The drone's hub is a box made of two aluminium plates, the lower 2 mm thick and the upper 1.2 mm, and this post holds them 65 mm apart. An M4 × 8 screw comes through the plate at most ends; at the foot of four posts, a longer M4 screw reaches 7.2 mm into the post and also carries the water inlet, pulling with up to 130 N. Eight of the posts stand inside printed wall sleeves with 8.3 mm holes. The hub is used outdoors in spray. Each hub has 13 posts, so we need 1,300 a year.

The post has to be exactly 65 mm long with square ends, and take an M4 screw at each. I turn it from 8 mm aluminium 6061-T6 bar: facing both ends sets the length, and apart from its chamfers the round bar needs no other machining outside.

Eight millimetres leaves 2 mm of metal round the M4 thread and fits the sleeves with 0.3 mm of play. The threaded section has 38 mm², so 130 N makes only 3.5 MPa.

Each end is tapped 9 mm deep in a 12 mm hole. The longest screw enters 7.2 mm, so none can bottom before it clamps. The middle stays solid, which keeps water from passing along the post from one screw hole to the other. A 0.5 mm chamfer at both ends helps the post into its sleeve. Anodising protects it from the damp.

CAD program (CadQuery, mm):

```python
"""Hub spacer."""

from math import radians, tan
import cadquery as cq

PITCH = {2.5: 0.45, 3: 0.5, 4: 0.7, 5: 0.8, 8: 1.25}
HUB_H = 65
SPACER_D = 8
TAP_DEPTH = 9
DRILL_DEPTH = 12


def drilled(d, depth):
    """A blind hole along -z, with the drill's point."""
    return (
        cq.Workplane("XZ")
        .polyline([(0, 1), (d / 2, 1), (d / 2, -depth), (0, -depth - d / 2 / tan(radians(59)))])
        .close()
        .revolve(360, (0, 0), (0, 1))
    )


def tapped(d, depth=TAP_DEPTH, drill=DRILL_DEPTH):
    thread = cq.Workplane("XY").workplane(offset=-depth).circle(d / 2).extrude(depth + 1)
    return drilled(d - PITCH[d], drill).union(thread)


r = SPACER_D / 2
hole = tapped(4)
result = (
    cq.Workplane("XY")
    .circle(r)
    .extrude(HUB_H)
    .faces("<Z or >Z")
    .edges()
    .chamfer(0.5)
    .cut(hole.translate((0, 0, HUB_H)))
    .cut(hole.rotate((0, 0, 0), (1, 0, 0), 180))
)
```
